Design the plate between a drone's motor and the open-topped box below it, which houses the speed controller. Datum: the rotor axis, with x outward along the arm.

- The box's top is 40 mm wide and runs from x = -37 to 35. Its M2.5 threads are at x = -32 and 30.5, y = ±15.5. Inboard of x = -37 a clamp ring stands higher than the plate.
- The motor is 44.5 mm in diameter, but stands on a 31 mm base; its bell turns 6.5 mm above the plate. It takes four M3 screws from below on a 25 mm circle, at 45° to the arm, and needs a 9 mm relief in the middle.
- Three 1.6 mm phase wires rise from the box beside the motor, on the inboard side. Their insulation must not chafe on a metal edge.
- The controller gives off heat.
- Thrust 21.5 N, torque 0.44 N·m.

Salt air; 200 a year.

The plate also serves as the box's lid, so it follows the box's outline: 71.8 × 40 mm, kept 0.2 mm clear of the clamp ring.

I rout it from 2 mm phenolic laminate. It insulates, so the phase wires pass no metal edge, and salt does not corrode it. Thrust bends it between the two rows of screws with about 0.24 N·m. Across the 9 mm relief 31 mm of width remains, which gives 12 MPa, a small part of the laminate's strength.

The wires come up through a 14 × 8 mm slot at x = -25, wide enough for three side by side. On the outer side, a 10 × 6 mm slot at x = 21 lets warm air out of the box. The screw holes have 0.4 mm of clearance, so the motor's pattern and the box's threads need not match exactly.

The model, in CadQuery:

```python
"""Motor plate."""

import cadquery as cq

M3_CLEAR = 3.4
M25_CLEAR = 2.9
PLATE_T = 2
BOX_IN = -37
BOX_OUT = 35
BOX_W = 40
BOX_R = 3
BOX_SCREWS = [(x, y) for x in (-32, 30.5) for y in (-15.5, 15.5)]
MOTOR_PCD, MOTOR_RELIEF = 25, 9  # base pattern of the 4006 motor: 4 x M3 on 25
PHASE_SLOT_X, VENT_X = -25, 21

plate = (
    cq.Workplane("XY")
    .center((BOX_IN + BOX_OUT + 0.2) / 2, 0)  # 0.2 clear of the ring
    .rect(BOX_OUT - BOX_IN - 0.2, BOX_W)
    .extrude(PLATE_T)
    .edges("|Z")
    .fillet(BOX_R)
)

plate = (
    plate.faces(">Z")
    .workplane(origin=(0, 0, PLATE_T))
    .hole(MOTOR_RELIEF)
    .pushPoints([(PHASE_SLOT_X, 0)])
    .slot2D(14, 8, 90)
    .cutThruAll()
    .pushPoints([(VENT_X, 0)])
    .slot2D(10, 6)
    .cutThruAll()
    .polarArray(MOTOR_PCD / 2, 45, 360, 4)
    .hole(M3_CLEAR)
    .pushPoints(BOX_SCREWS)
    .hole(M25_CLEAR)
)

result = plate
```
